A 7.4 kg battery, 190 mm wide, 280 long and 100 high, with a plastic case bevelled 2.5 mm along its edges, is pushed into a hull from the front and pulled out again at each change. It needs a pair of supports to slide on. That makes 80 supports a year.

Take the pack's middle and the hull floor as datum. The plug in the pack lies 35 mm above its underside, and must meet a socket 61 mm above the floor. The sill of the front opening is 24 mm above the floor. The floor is 4 mm aluminium, which may be tapped, and is flat up to 137 mm ahead of the datum. A bracket fills the middle 130 mm of the width at the rear. Tools reach the floor from above only as far as 72 mm ahead of the datum. Grit may come in with the pack.

Plug and socket settle the height: 61 - 35 = 26 mm. That also lifts the pack 2 mm over the sill, so it doesn't catch on the way out. On the way in it could: the rails' front ends stand 8 mm behind the sill and 2 mm above it. The pack's own bevel rides over them while it is level, with 0.5 mm to spare. A tilted pack dips over those 8 mm, and would butt against square ends once its outer end, 272 mm from the sill, is held 272 x 0.5 / 8 = 17 mm high. So the upper front edge of each rail is bevelled by 4 mm. The bevel starts 2 mm below the sill, and a pack that dips by less than 2 + 2.5 = 4.5 mm rides up it.

The pack's plastic case should slide without grease, so I use acetal. Flat bar isn't stocked 26 mm high, so strips are sawn from 15 mm plate and milled to that height. Then the piece needs sawing to length, the bevel at its front end and two countersunk holes. Each rail is 15 mm wide and 270 long, and carries about 36 N. It ends 2 mm short of where the floor starts to curve. Set 80 mm from the midline, it lies under the pack and 7.5 mm clear of the rear bracket.

Two M5 countersunk screws hold it to the floor, with their heads sunk so that nothing scratches the pack. In countersinks of the heads' own 11.2 mm they would lie only flush, which leaves nothing for wear by grit. So the countersinks are 12.2 mm across, and the heads lie 0.5 mm deep. They sit 115 mm behind the middle and 55 mm ahead of it, because a screwdriver can't reach the front end.

The part in CadQuery (millimetres):

```python
"""Battery rail. The origin is the rail's own middle, 13 mm above the floor and 80 mm to the side of the pack's middle; y points forward, z up."""

import cadquery as cq

CLEAR = {3: 3.4, 4: 4.5, 5: 5.5, 6: 6.6, 8: 9.0, 10: 11.0}
SINK = 2.24  # ISO 10642: head diameter over thread diameter
SKID = (15, 270, 26)
SKID_SCREW_Y = (-115, 55)
LEAD_IN = 4  # bevel at the front end, which a tilted pack rides up
SUNK = 0.5  # how deep the screws' heads lie, for wear by grit

result = (
    cq.Workplane("XY")
    .box(*SKID)
    .faces(">Y")
    .edges(">Z")
    .chamfer(LEAD_IN)
    .faces(">Z")
    .workplane(origin=(0, 0, 0))
    .pushPoints([(0, v) for v in SKID_SCREW_Y])
    .cskHole(CLEAR[5], SINK * 5 + 2 * SUNK, 90)
)
```
